- Part: the end wall of a single-slope steel roof. It keeps rain and animals out between the deck and the wall below.
- Datum: x = 0 at the ridge, y = 0 at the deck's end with y pointing inward, z = 0 on top of the wall frame.
- Deck: falls 4.5° from z = 239 at the ridge, and is 2562 mm long on the slope. Its end stands up 50 mm, with a 22 mm lip turned inward. The joint must be watertight.
- Wall frame: a 40 mm tube from y = 40 to y = 80.
- Ridge and eave beams run out to y = 0. Their feet lie on the frame at x = 0 to 45 and 2455 to 2500.
- Lifting eyes begin 28 mm outside the deck's end.
- 120 a year, outdoors.

One sheet does three jobs. The upright face tapers with the deck and covers the open ends of both beams. Beyond the return it runs on down to z = 0, as a tab over the end of each beam's foot. The feet are only 2.5 mm thick: if the face ended at z = 6 there, where the bend begins, a slot 3.5 mm high and about 43 mm long would stay open above each foot and let in driven rain and insects. A slit 1 mm wide frees each tab from the return for bending. A weld run closes it, and goes on along the 1 mm gap between return and foot as far as the wall frame. At the bottom the face turns inward for 80 mm: 40 mm closes the overhang from below and 40 mm lies on the wall frame. This return runs only from x = 46 to x = 2454, so it clears the beams' feet.

At the top the face rises 50 mm above the deck, like the deck's own edge, and a 22 mm lip turns outward. Back to back the two edges form a rib, and the seam to be sealed lies on its top, above the running water. The lip stays 6 mm short of the lifting eyes.

S235, 2 mm thick, welds readily to the roof. Laser and brake suit the long taper. The bends have a 4 mm inside radius.

The model, in OpenSCAD:

```openscad
// Right gable.

$fn = 96;

MODULE_W = 2500;
TUBE = 40;
ROOF_PITCH = 4.5;
ROOF_T = 2;
BEAM_FLANGE = 45;
EAVE_H = 42;
RIB_H = 50;
RIB_LIP = 22;
GABLE_OUT = 40;
SLOPE_L = 2562;
RIDGE_H = EAVE_H + MODULE_W * tan(ROOF_PITCH);
PAN_R = 4;

neck = RIB_H - 8;
corner = MODULE_W + 5;

function arc(r, start, end, centre) =
    let (steps = $fn / 4)
    [for (i = [0 : steps])
        let (a = start + (end - start) * i / steps)
        centre + r * [cos(a), sin(a)]];

function on_slope(along, up = 0) = [
    along * cos(ROOF_PITCH) + up * sin(ROOF_PITCH),
    RIDGE_H - along * sin(ROOF_PITCH) + up * cos(ROOF_PITCH)
];

function deck(x) = RIDGE_H - x * tan(ROOF_PITCH);

// The section of a sheet with one square bend of inside radius PAN_R,
// its outer faces on the axes and its legs a along x and b along y.
module folded(a, b) {
    r = PAN_R + ROOF_T;
    polygon(concat(
        [[a, 0], [a, ROOF_T]],
        arc(PAN_R, 270, 180, [r, r]),
        [[ROOF_T, b], [0, b]],
        arc(r, 180, 270, [r, r])
    ));
}

// Extrudes a section drawn in y, z along x.
module prism_x(start, end) {
    translate([start, 0, 0])
        rotate([90, 0, 90])
            linear_extrude(height = end - start)
                children();
}

// Beyond the return it runs down over the ends of the beams' feet.
module web() {
    rotate([90, 0, 0])
        linear_extrude(height = ROOF_T)
            polygon([
                [0, 0],
                [BEAM_FLANGE, 0],
                [BEAM_FLANGE, ROOF_T + PAN_R],
                [MODULE_W - BEAM_FLANGE, ROOF_T + PAN_R],
                [MODULE_W - BEAM_FLANGE, 0],
                [corner, 0],
                [corner, deck(corner)],
                on_slope(SLOPE_L),
                on_slope(SLOPE_L, neck),
                [0, RIDGE_H + neck / cos(ROOF_PITCH)]
            ]);
}

module foot() {
    prism_x(BEAM_FLANGE + 1, MODULE_W - BEAM_FLANGE - 1)
        translate([-ROOF_T, 0])
            folded(GABLE_OUT + TUBE + ROOF_T, 10);
}

module lip() {
    translate([0, 0, RIDGE_H])
        rotate([0, ROOF_PITCH, 0])
            prism_x(0, SLOPE_L)
                translate([0, RIB_H])
                    rotate(180)
                        folded(RIB_LIP, RIB_H - neck + 2);
}

union() {
    web();
    foot();
    lip();
}
```
